A ukulele stands upright on a shelf with its back to the room, and this is the base that it stands in. Datum: the base's rear edge, on the centre line. The tail's outline is flat for 8 mm, then curves to a radius of 155 mm through 20 degrees, runs straight for 4 mm and curves to 106 mm. The body is 87 mm deep there. It leans 1.5 degrees forward onto two rests, 16 x 10 mm with 4 mm corners, which rise from the base 62 mm either side of centre and 94 mm from the rear, at the same lean. The instrument weighs 0.85 kg, with its centre of mass 64 mm from the rear edge and 342 mm up. It must stay up at 8 degrees of tilt forward or back. The shelf space is 180 x 150 mm, and at most 25 mm of the back may be hidden. 60 a year.

Tilt decides the depth, and the view decides the hollow. With the mass 64 mm from the rear edge and 342 mm up, it tips backward at 10.6 degrees. A depth of 135 mm puts the front edge 71 mm from the mass, good for 11.7 degrees before the base's own weight helps.

I saw the base from mahogany, 26 mm high, 150 mm wide at the foot and 162 mm at the top, and lacquer it. The hollow has the tail's own outline, so the body is held across its width. Its floor is 6 mm thick at the rear. The hollow runs right through, so nothing covers the back, but only friction keeps the tail from sliding out backward. It falls 1.5 degrees toward the front, which gives the lean.

The mortises for the rests are square to the hollow, so both are routed in one tilted setting. Their 4 mm corners suit the cutter. Toward the front the hollow runs out at the sides in thin edges, which need care.

The part in CadQuery (millimetres):

```python
"""Stand. The instrument leans on two felted rests, and stays in up to a tilt of 10 degrees either way."""

from math import copysign, cos, radians, sin
import cadquery as cq

rim_path = [(4, 155, 20), (4, 106, 102), (62, 42, -61), (15, 44, 74), (4, 75, 45)]  # tail to neck: straight, radius, turn
tail_depth = 87
glue = 0.05  # glue line
stand_foot, stand_top, stand_h, stand_floor, stand_r = 150, 162, 26, 6, 2
stand_depth, lean = 135, 1.5  # the hollow falls toward the rests
rest_x = 62
rest_w = 16
rest_t = 10
rest_r = 4
pad_t = 2


def half_plan(plane):
    """The right half of the body's outline from tail to neck, closed along the middle."""
    x, y, heading = 0, 0, 0
    plan = cq.Workplane(plane).moveTo(x, y)
    for straight, radius, turn in rim_path:
        a = radians(heading)
        x, y = x + straight * cos(a), y + straight * sin(a)
        plan = plan.lineTo(x, y)
        r = copysign(radius, turn)
        mid, end = [
            (x + r * (sin(b) - sin(a)), y + r * (cos(a) - cos(b)))
            for b in (radians(heading + turn / 2), radians(heading + turn))
        ]
        plan = plan.threePointArc(mid, end)
        (x, y), heading = end, heading + turn
    return plan.lineTo(0, y).close()


# the instrument's place in the stand
upright = cq.Location((0, 0, stand_floor), (90 - lean, 0, 0)) * cq.Location((0, 0, -tail_depth))
rest_places = [
    upright * cq.Location((side * rest_x, 0, -pad_t - rest_t / 2), (-90, 0, 0)) for side in (-1, 1)
]


def rest_section(gap=0):
    return cq.Sketch().rect(rest_w + 2 * gap, rest_t + 2 * gap).vertices().fillet(rest_r + gap).reset()


stand = (
    cq.Workplane("XZ")
    .polyline([(-stand_foot / 2, 0), (stand_foot / 2, 0), (stand_top / 2, stand_h), (-stand_top / 2, stand_h)])
    .close()
    .extrude(-stand_depth)
    .faces("<Z")
    .edges("|Y")
    .fillet(stand_r)
)

hollow = half_plan(cq.Plane(upright)).extrude(stand_depth, both=True).mirror("YZ", union=True)
stand = stand.cut(hollow)

for place in rest_places:
    stand = stand.cut(cq.Workplane(cq.Plane(place)).placeSketch(rest_section(glue)).extrude(stand_h))

result = stand
```
